A bed gripper has two jaws that slide apart on one fixed rail. Design the rail's body, 50 a year. x runs along the drive screw from the middle, z is up from its axis, and y is forward. The screw lies 22 in front of the column's face.

- The column takes four M6 fasteners at x = ±149, z = ±30; their nuts go on from behind.
- Plastic guides, 648 long, hold the upper and lower edges at z = ±62. M4 screws pass through those edges at x = ±100 and ±290, 16 in front of the column.
- Two bearing blocks take M5 screws at x = ±17.5, z = ±26.
- A belt, 9 wide at x = −5, passes through to a motor behind.
- Two M8 × 1 sensors sit at x = 32 and 112, z = −30.
- A plastic lip guide for each jaw takes three M4 screws from behind: at x = 242, 261 and 280, z = −20.5 on the right, and at x = −242, −261 and −280, z = 20.5 on the left.
- The lead of each jaw's pad switch passes through a 22 mm grommet hole: at x = 48, z = 30 for the right jaw, and at x = −48, z = −30 for the left.

Each jaw clamps with 590 N, 68 in front of the screw, and pushes with 137 N up to 570 from the middle.

The jaws load the rail's ends while the column holds only its middle. At the outer fasteners the bending is at most 137 × 0.421 + 590 × 0.068 = 98 Nm. A flat plate would be soft in that direction, so I bend 4 mm S235 into a channel 124 high and 24 deep. Its section modulus of about 1,230 mm³ keeps the stress near 80 MPa. At x = ±100 the M4 holes in the flanges cut it to about 950 mm³, and the stress there can reach 103 MPa, still under half of the steel's 235 MPa yield.

The flanges point forward and do a second job: the plastic guides clamp to them. The flat web lies on the column. Four clinched M6 studs hold it there, so no screw heads get in the way of the jaws.

A 14.5 × 40 slot lets the belt through, and the two sensors screw into fine M8 threads in the web. Clearance holes take the block screws. Two 120 × 29 windows, two 22 mm cable holes and the lip guides' screw holes complete the web. I add no spare screw holes: an empty one would pass for a missing screw. Each window costs little stiffness, as it lies close to the bending axis.

CAD program (build123d, mm):

```python
"""Rail channel. x runs from the middle and z from the screw's axis; the column's face is at y = 100, and the screw at y = 122."""

from build123d import *

SIDES = (-1, 1)  # left, right; +y is toward the bed
CLEAR = {3: 3.4, 4: 4.5, 5: 5.5, 6: 6.6, 8: 9, 10: 11}  # clearance holes, ISO 273 medium
GROMMET_D = 22
RAIL_L = 648
RAIL_T = 4
WEB_Y = 100
CHANNEL_Z = 62
CHANNEL_Y = 124
RAIL_BOLTS = [(a * 149, b * 30) for a in SIDES for b in SIDES]
GUIDE_SCREWS = [(x, 116) for x in (-290, -100, 100, 290)]
LIP_SCREWS = [(x, -20.5) for x in (242, 261, 280)]
BLOCK_X = 12
BLOCK_W = 11
BLOCK_SCREW_Z = 26
BLOCK_SCREW_X = BLOCK_X + BLOCK_W / 2
BELT_X = -5
LIMITS = [(32, -30), (112, -30)]  # jaws shut, and jaws past mid-stroke, from where the encoder counts to the stop
LIMIT_D = 8
PAD_WAY = (48, 30)  # the spiral lead of a pad's switch


def on_x(x):
    """Sketch in y and z, facing +x."""
    return Plane.YZ.offset(x)


def on_y(y):
    """Sketch in x and z, facing -y."""
    return Plane.XZ.offset(-y)


def on_z(z):
    return Plane.XY.offset(z)


def outline(plane, corners):
    """A polygon; a third number rounds that corner."""
    with BuildSketch(plane) as shape:
        with BuildLine():
            Polyline(*[c[:2] for c in corners], close=True)
        make_face()
        for c in corners:
            if len(c) > 2:
                fillet(shape.vertices().sort_by_distance((*c[:2], 0))[0], c[2])
    return Sketch([f if f.normal_at().dot(plane.z_dir) > 0 else -f for f in shape.sketch.faces()])


def oblong(plane, u0, u1, v0, v1, r=0):
    return outline(plane, [(u, v, r) if r else (u, v) for u, v in ((u0, v0), (u1, v0), (u1, v1), (u0, v1))])


def folded(plane, line, t, radius=None):
    """Section of a sheet t thick along its middle line, bent at an inside radius of t unless one is given."""
    radius = radius or t
    points = [Vector(*p) for p in line]
    normals = [Vector(a.Y - b.Y, b.X - a.X).normalized() for a, b in zip(points, points[1:])]
    edges = {1: [], -1: []}
    for point, before, after in zip(points, normals[:1] + normals, normals + normals[-1:]):
        turn, mitre = before.cross(after).Z, (before + after) / (1 + before.dot(after))
        for side, edge in edges.items():
            corner = point + mitre * side * t / 2
            edge.append((corner.X, corner.Y, radius if turn * side > 0 else radius + t) if abs(turn) > 1e-6 else (corner.X, corner.Y))
    return outline(plane, edges[1] + edges[-1][::-1])


def holes(plane, spots, d, depth, sunk=0):
    """Holes from the plane into the piece behind it; sunk is the diameter of a 90 degree countersink."""
    with Locations(*[plane.location * Pos(*s) for s in spots]):
        Cylinder(d / 2, depth, align=(Align.CENTER, Align.CENTER, Align.MAX), mode=Mode.SUBTRACT)
        if sunk:
            Cone(d / 2, sunk / 2, (sunk - d) / 2, align=(Align.CENTER, Align.CENTER, Align.MAX), mode=Mode.SUBTRACT)


t, face = RAIL_T, on_y(WEB_Y)
y, z = WEB_Y + t / 2, CHANNEL_Z - t / 2
with BuildPart() as channel:
    extrude(folded(on_x(0), [(CHANNEL_Y, z), (y, z), (y, -z), (CHANNEL_Y, -z)], t), RAIL_L / 2, both=True)
    for side in SIDES:
        extrude(oblong(face, side * 165, side * 285, -14.5, 14.5, 2), -t, mode=Mode.SUBTRACT)
        holes(face, [(side * x, side * z) for x, z in LIP_SCREWS], CLEAR[4], t)
        holes(face, [(side * PAD_WAY[0], side * PAD_WAY[1])], GROMMET_D, t)
        holes(on_z(side * z + t / 2), GUIDE_SCREWS, CLEAR[4], t)
    extrude(oblong(face, BELT_X - 6.5, BELT_X + 8, -20, 20, 2), -t, mode=Mode.SUBTRACT)  # belt
    holes(face, RAIL_BOLTS, 6, t)  # clinch studs
    holes(face, LIMITS, LIMIT_D, t)  # M8x1
    holes(face, [(a * BLOCK_SCREW_X, b * BLOCK_SCREW_Z) for a in SIDES for b in SIDES], CLEAR[5], t)

result = channel.part
```
